This worm drives the bought bronze wheel of a seat lift: module 1, 40 teeth, cut for a two-start right-hand worm of 14 pitch diameter, at 27 centres. The wheel is 43 across and 8 wide.

Positions run along the worm's axis from the wheel's axis; minus is the motor side.

- Ball bearing 15 × 24 × 5, from −21.8 to −16.8, inner ring 17.9 outside.
- Ball bearing 8 × 19 × 6, from 14 to 20, inner ring 11.5 outside.
- Lip seal for a 15 shaft, lip at −35.
- Motor face at −48. Its shaft, 7.98 across, reaches to −28 and has its own bearings. A 3 mm cross pin, 14 long, sits in it at −41.5. The motor is pushed on last.

The housing bore is 20.5. Speed is 3,350 rpm either way, torque 0.27 N m, thrust 175 N both ways, and about 285 N at stall. The gears run in grease. 300 a year.

Sliding teeth at 3,350 rpm want a hard, smooth worm against the bronze. I turn it from 16MnCr5, case-harden it, grind both journals and polish the flanks.

The thread is 16 outside and 18 long, centred on the wheel, with a lead of 6.28. That gives a lead angle of 8.1°.

Each bearing takes thrust one way. A collar of 17.5 stands against the larger one and an 11 mm neck against the smaller; both stay within the inner rings and clear of the outer ones.

The motor's shaft has two bearings already, so a rigid joint would force four into line. The hub is therefore bored 8.5, which leaves 0.26 round the shaft, and 19 deep, 2 beyond its end. An open slot, 3.3 wide and 6 deep, takes the cross pin, so the motor slides on and off without disturbing the mesh. The slot ends before the seal, whose lip runs on plain 15 mm hub.

CAD program (build123d, mm):

```python
"""Worm, built along z from the hub's motor end, which lies at -45 in the brief's positions; +z runs toward the smaller bearing."""

from math import hypot, pi, radians, tan
from build123d import *

LEAD_IN = 0.5
DRILL_POINT = 140
BLOCK_W = 58
MODULE = 1
WORM_STARTS = 2
PRESSURE_ANGLE = 20
ROOT_PLAY = 0.25
WORM_PITCH_D = 14
WORM_LEAD = WORM_STARTS * pi * MODULE
WORM_D, WORM_FACE = WORM_PITCH_D + 2 * MODULE, 18
WORM_ROOT_D, WORM_ROOT_GAP = WORM_PITCH_D - 2 * (MODULE + ROOT_PLAY), 0.7
WORM_NECK_D, WORM_NECK_CORNER = 11, 1
WORM_SHOULDER_D, WORM_SHOULDER_L = 17.5, 1.8
WORM_HUB_D = 15
HUB_BEARING_W = 5
WORM_TIP_D = 8
TIP_BEARING_W = 6
TIP_BEARING_X, WORM_FLOAT = 14, 0.2
WORM_BORE_D, WORM_BORE_DEPTH, WORM_STAND_OFF = 8.5, 19, 3
WORM_SLOT_W, WORM_SLOT_L, WORM_SLOT_R = 3.3, 6, 0.5
FLANGE_L = 11
NECK_L = 8
NECK_X = -BLOCK_W / 2 - NECK_L
MOTOR_X = NECK_X - FLANGE_L
NECK_SPIGOT_L = 7
WORM_X = MOTOR_X + WORM_STAND_OFF
HUB_BEARING_X = NECK_X + NECK_L + NECK_SPIGOT_L + WORM_FLOAT


def chamfered(corners):
    """A turned contour as (diameter, z) points, from corners (diameter, z) or (diameter, z, chamfer)."""
    points = []
    for n, (d, z, *size) in enumerate(corners):
        if not size:
            points.append((d, z))
            continue
        for other_d, other_z, *_ in (corners[n - 1], corners[(n + 1) % len(corners)]):
            share = size[0] / hypot((other_d - d) / 2, other_z - z)
            points.append((d + (other_d - d) * share, z + (other_z - z) * share))
    return points


def half_section(corners):
    """The sketch that is revolved about z."""
    with BuildSketch(Plane.XZ) as section:
        Polygon(*[(d / 2, z) for d, z in chamfered(corners)], align=None)
    return section.sketch


def point_depth(d):
    return d / 2 / tan(radians(DRILL_POINT / 2))


def helical_groove(root_d, crest_d, root_gap, angle, lead, start, turns):
    """The turns of a right-handed groove with straight flanks, whose middle crosses +x at z = start."""
    over_d = crest_d + (0.4 if crest_d > root_d else -0.4)
    half_mouth = root_gap / 2 + abs(over_d - root_d) / 2 * tan(radians(angle / 2))
    with BuildPart() as turn:
        with BuildLine() as path:
            Helix(lead, lead, root_d / 2)
        sweep(half_section([(root_d, -root_gap / 2), (over_d, -half_mouth), (over_d, half_mouth), (root_d, root_gap / 2)]), path.line, is_frenet=True)
    return [Pos(0, 0, start + n * lead) * turn.part for n in range(turns)]


WORM_HUB_L = HUB_BEARING_X + HUB_BEARING_W - WORM_X
WORM_NECK_Z = WORM_HUB_L + WORM_SHOULDER_L
WORM_FROM, WORM_TO = -WORM_X - WORM_FACE / 2, -WORM_X + WORM_FACE / 2
WORM_TIP_Z = TIP_BEARING_X - WORM_X
WORM_L = WORM_TIP_Z + TIP_BEARING_W
WORM_CHAMFER = (WORM_D - WORM_NECK_D) / 2
WORM_OUTSIDE = [(WORM_TIP_D, WORM_L, LEAD_IN), (WORM_TIP_D, WORM_TIP_Z), (WORM_NECK_D, WORM_TIP_Z), (WORM_NECK_D, WORM_TO),
                (WORM_D, WORM_TO - WORM_CHAMFER), (WORM_D, WORM_FROM + WORM_CHAMFER), (WORM_NECK_D, WORM_FROM),
                (WORM_NECK_D, WORM_NECK_Z, WORM_NECK_CORNER), (WORM_SHOULDER_D, WORM_NECK_Z), (WORM_SHOULDER_D, WORM_HUB_L),
                (WORM_HUB_D, WORM_HUB_L), (WORM_HUB_D, 0, 1)]
WORM_INSIDE = [(WORM_BORE_D, 0, LEAD_IN), (WORM_BORE_D, WORM_BORE_DEPTH), (0, WORM_BORE_DEPTH + point_depth(WORM_BORE_D)), (0, WORM_L)]

with BuildPart() as worm:
    revolve(half_section(WORM_OUTSIDE + WORM_INSIDE), Axis.Z)
    for start in range(WORM_STARTS):
        first = -WORM_X - (2 - start / WORM_STARTS) * WORM_LEAD
        add(helical_groove(WORM_ROOT_D, WORM_D, WORM_ROOT_GAP, 2 * PRESSURE_ANGLE, WORM_LEAD, first, 4), mode=Mode.SUBTRACT)
    with BuildSketch(Plane.XZ):
        RectangleRounded(WORM_SLOT_W, 2 * WORM_SLOT_L, WORM_SLOT_R)
    extrude(amount=WORM_HUB_D, both=True, mode=Mode.SUBTRACT)

result = worm.part
```
